Needed 200,000 times a year, this gear takes the drive from a nylon worm to a vertical 3 mm steel spindle with a knurl 0.05 mm proud, and carries the spindle and what hangs on it, about 0.2 N, when the machine is lifted. The worm is single-start, module 0.5, 20°, 5 mm in pitch diameter, and its axis passes 10 mm from the spindle's at z = 0; a fixed tower round the spindle, 8.5 mm across with a 5.65 mm bore, reaches up to z = 2.45, a turning sleeve inside it ends at z = 2.55, and a fixed bearing boss comes down to z = 7.05. The worm can load a tooth with 10 N, and everything is greased.

With 10 mm between the axes and 2.5 taken by the worm, the pitch radius is 7.5, which gives 30 teeth of module 0.5.

The tower stands just where a plain gear would have its web. The wheel is therefore a cup: its teeth hang round the tower's top, with a 10 mm bore that leaves about 0.8 all round. The hub sits above, from z = 2.65 to 6.65, so it has 3.5 mm of grip on the spindle between its chamfers and 0.4 under the upper boss. A raised face 7 mm across under the hub rests on the tower's rim when the machine is lifted.

It is moulded in acetal, which runs well on nylon. The teeth are 3 mm wide, about 0.9 thick at the root and 1.1 high. They are straight, while the worm's thread leans 5.7°, so the two touch at a point some 0.7 from the middle of the face and the full width never shares the load. If it spreads at 45° on its way down, about 1.9 mm of the root carries it, and 10 N at the tip bends a tooth at 6 x 10 x 1.125 / (1.9 x 0.9²), or about 44 MPa. Acetal yields near 65, so a tooth stands 10 N as a peak, but not at every turn. The bore of 2.94 presses on the knurl.

The model, in build123d:

```python
"""Worm wheel. Driven by the worm and pressed on the spindle; on a lifted robot, spindle and carrier hang from it"""

import math
from build123d import *

THIN = 1.5  # inner mouldings
DRAFT = 1  # degrees
FINE_DRAFT = 0.6  # on ribs and in bores
WELL_TOP = 25.5
WORM_MODULE = 0.5
PRESSURE_ANGLE = 20
BACKLASH = 0.1
WHEEL_TEETH = 30
WHEEL_FACE, WHEEL_HUB = 3, 4
CUP_BORE, CUP_WALL = 10, 1.4  # the worm wheel is a cup, and its teeth hang round the top of the swivel's tower
SHAFT_D, HUB_D = 3, 6  # spindle and axle
PRESS_FIT = 0.06
PRESS_BORE = SHAFT_D - PRESS_FIT
MOTOR_FLATS = 15.1
MOTOR_Z = WELL_TOP + THIN + MOTOR_FLATS / 2
JOURNAL_TOP = 37
NECK_TOP = JOURNAL_TOP + 0.1
HUB_Z = NECK_TOP + 0.1


def tan(degrees):
    return math.tan(math.radians(degrees))


def polar(r, degrees):
    return r * math.cos(math.radians(degrees)), r * math.sin(math.radians(degrees))


CENTRE = [(0, 0)]


def column(spots, d, root, tip, mode=Mode.ADD, draft=FINE_DRAFT):
    """Round bosses or cored holes along z: d across at the tip, wider by the draft at the root."""
    height = abs(tip - root)
    radii = d / 2 + height * tan(draft), d / 2
    with Locations(*[(x, y, (root + tip) / 2) for x, y in spots]):
        if draft:
            Cone(*(radii if tip > root else radii[::-1]), height, mode=mode)
        else:
            Cylinder(d / 2, height, mode=mode)


def lead_in(spots, d, mouth, way, size=0.3):
    """Chamfers the mouth of holes that run from there up (way 1) or down (-1)."""
    column(spots, d - 0.2, mouth, mouth + way * (size + 0.1), Mode.SUBTRACT, 45)


def tooth_half_angle(module, teeth, shift, r):
    """Half the angle that an involute tooth takes up at radius r, without backlash."""
    involute = lambda a: math.tan(a) - a
    alpha = math.radians(PRESSURE_ANGLE)
    base = module * teeth / 2 * math.cos(alpha)
    return (math.pi / 2 + 2 * shift * math.tan(alpha)) / teeth + involute(alpha) - involute(math.acos(min(base / r, 1)))


def gear_plan(module, teeth, shift, thinner):
    """A spur gear's outline, with a gap on +x."""
    pitch = module * teeth / 2
    root, tip = pitch + module * (shift - 1.25), pitch + module * (shift + 1)
    start = max(pitch * math.cos(math.radians(PRESSURE_ANGLE)), root + 0.2)
    flank = [(r, math.degrees(tooth_half_angle(module, teeth, shift, r) - thinner / 2 / pitch)) for r in (start, (start + tip) / 2, tip)]
    foot, step = flank[0][1] + 4 / pitch * (start - root), 360 / teeth
    with BuildSketch() as plan:
        with BuildLine():
            for k in range(teeth):
                middle = (k + 0.5) * step
                for side in (-1, 1):
                    points = [polar(r, middle + side * a) for r, a in flank]
                    ThreePointArc(*points)
                    Line(polar(root, middle + side * foot), points[0])
                Line(polar(tip, middle - flank[-1][1]), polar(tip, middle + flank[-1][1]))
                Line(polar(root, middle + foot), polar(root, middle + step - foot))
        make_face()
    return plan.sketch


def press_bore(low, high, d=PRESS_BORE):
    column(CENTRE, d, low, high, Mode.SUBTRACT, 0)
    lead_in(CENTRE, d, low, 1, 0.25)
    lead_in(CENTRE, d, high, -1, 0.25)


low = HUB_Z - MOTOR_Z
with BuildPart() as wheel:
    extrude(gear_plan(WORM_MODULE, WHEEL_TEETH, 0, BACKLASH / 2), amount=WHEEL_FACE / 2, both=True)
    column(CENTRE, CUP_BORE + 2 * CUP_WALL, WHEEL_FACE / 2, low + THIN)
    column(CENTRE, HUB_D, low + THIN, low + WHEEL_HUB)
    column(CENTRE, CUP_BORE, -WHEEL_FACE / 2, low + 0.2, Mode.SUBTRACT)
    column(CENTRE, HUB_D + 1, low + 0.2, low, draft=DRAFT)  # thrust face
    press_bore(low, low + WHEEL_HUB)

result = wheel.part
```
